The stem slides in a guide to move a vacuum capacitor's electrodes. Distances run from its inner end.

- **Electrode seat, at 0:** 20 mm pilot, 3 mm deep. An M5 × 35 screw along the axis enters it by 15 mm.
- **Guide:** tin bronze, bore 20.000 to 20.009 mm, with a 4.03 mm keyway that reaches 12.5 mm from the axis. It covers 4 to 50.5 mm with the stem drawn out, 25 to 71.5 mm at full mesh. Play: 0.03 mm at most.
- **Drive nut:** shoulder at 86.5 mm, spigot 15.96 × 9 mm, three M3 radial screws at 82.25 mm, the first 60° from the keyway.
- **Lead screw:** its 9 mm tip reaches in to 62.5 mm.
- **Service pin:** 3 mm, crossing at 73.5 mm in the keyway's plane.

Design for 210 N along the axis, and 3 N m passed to the guide. The stem is baked at 350 °C in a vacuum oven, then greased for 20,000 sweeps. We need 500 yearly.

Play of 0.03 mm at most makes this a precision slide. I turn it from aluminium bronze CuAl10 and finish the outside to 19.980 to 19.989 mm, which leaves 0.011 to 0.029 mm. The alloy is harder than the tin bronze guide, grows slightly less in the bake and has no lead to evaporate.

The stem is 86.5 mm long, from seat to nut. A 12 mm bore from the outer end clears the lead screw's tip and lets the M5 screw's head through. It stops 20 mm from the inner end, so the 35 mm screw reaches 15 mm into the seat. A 16 mm socket, 10 mm deep, takes the nut's spigot.

A 4 mm parallel key passes the torque. It sits at 31.5 to 47.5 mm, inside the stretch that the guide always covers. Its seat is 3.98 mm wide for a tight fit, and leaves 1.5 mm of wall over the bore. 3 N m at 8.6 mm radius is 350 N, on 12 × 2.3 mm of flank: 13 MPa.

The model, in CadQuery:

```python
"""Stem. Z = 0 is its outer end, at the drive nut's shoulder; Z points to the inner end."""

import cadquery as cq

M3 = 3
M4 = 4
M3_CLEAR = 3.2
M5_CLEAR = 5.5
HEADS = {M3: (5.5, 2.7, 0.8, 2.3), M4: (7, 2.6, 1.2, 0.5)}  # DIN 86 round and ISO 1207 cheese head: diameter, height, slot, rounding
DRIVE_CAP_X = 3
CUP_H = 16.5
OVERLAP = 12
MOVING_X = 74.5  # back of the moving electrodes
FIXED_X = 109.5  # back of the fixed electrodes
INWARD = FIXED_X - 2 * CUP_H + OVERLAP - MOVING_X
BELLOWS_L = 63
BELLOWS_FREE = 70
EDGE = 0.5
GUIDE_PLAY = 0.02
SEAT_L = 14
SEAT_X = MOVING_X - SEAT_L
SEAT_PILOT = 3
BOSS_L = 4.5
GUIDE_X = DRIVE_CAP_X - BOSS_L
STEM_D, NUT_SCREWS, NUT_SCREW_AT, NUT_SCREW_L = 20, 3, 4.25, 5
BACKSTOP = 0.5  # with the drive off, the nut screws land on the guide so far past full mesh
STEM_X = GUIDE_X - INWARD - BACKSTOP - HEADS[M3][0] / 2 - NUT_SCREW_AT
STEM_L = SEAT_X + SEAT_PILOT - STEM_X
STEM_SOCKET = 16
STEM_SOCKET_L = 10
STEM_BORE = 12
STEM_FLOOR = 20
STEM_BORE_L = STEM_L - STEM_FLOOR
KEY, KEY_L, KEY_SUNK, KEY_AT = 4, 16, 2.5, 47  # DIN 6885 A
KEY_SEAT = KEY - 0.02  # P9, so that the key sits tight in the stem
KEY_PLACE = cq.Location((STEM_D / 2 - KEY_SUNK, 0, KEY_AT), (0, 1, 0), 90)
PIN_HOLE = 3  # takes a service pin, which rests on the guide with the bellows at its free length
PIN_AT = GUIDE_X - PIN_HOLE / 2 - (BELLOWS_FREE - BELLOWS_L) - STEM_X


def nut_screw_places():
    """On the stem's surface, Z outward, from the stem's open end."""
    return [
        cq.Location((0, 0, 0), (0, 0, 1), (k + 0.5) * 360 / NUT_SCREWS)
        * cq.Location((STEM_D / 2, 0, NUT_SCREW_AT), (0, 1, 0), 90)
        for k in range(NUT_SCREWS)
    ]


stem = (
    cq.Workplane("XY")
    .circle((STEM_D - GUIDE_PLAY) / 2)
    .extrude(STEM_L)
    .edges("%CIRCLE")
    .chamfer(EDGE)
    .faces("<Z")
    .workplane()
    .cboreHole(M5_CLEAR, STEM_BORE, STEM_BORE_L)
    .faces("<Z")
    .workplane()
    .hole(STEM_SOCKET, STEM_SOCKET_L)
)
stem = stem.cut(cq.Workplane(cq.Plane(KEY_PLACE)).slot2D(KEY_L, KEY_SEAT).extrude(KEY))
for place in nut_screw_places():
    stem = stem.cut(cq.Workplane(cq.Plane(place)).circle(M3_CLEAR / 2).extrude(-NUT_SCREW_L))
stem = stem.cut(
    cq.Workplane("YZ", origin=(0, 0, PIN_AT)).circle(PIN_HOLE / 2).extrude(STEM_D, both=True)
)

result = stem
```
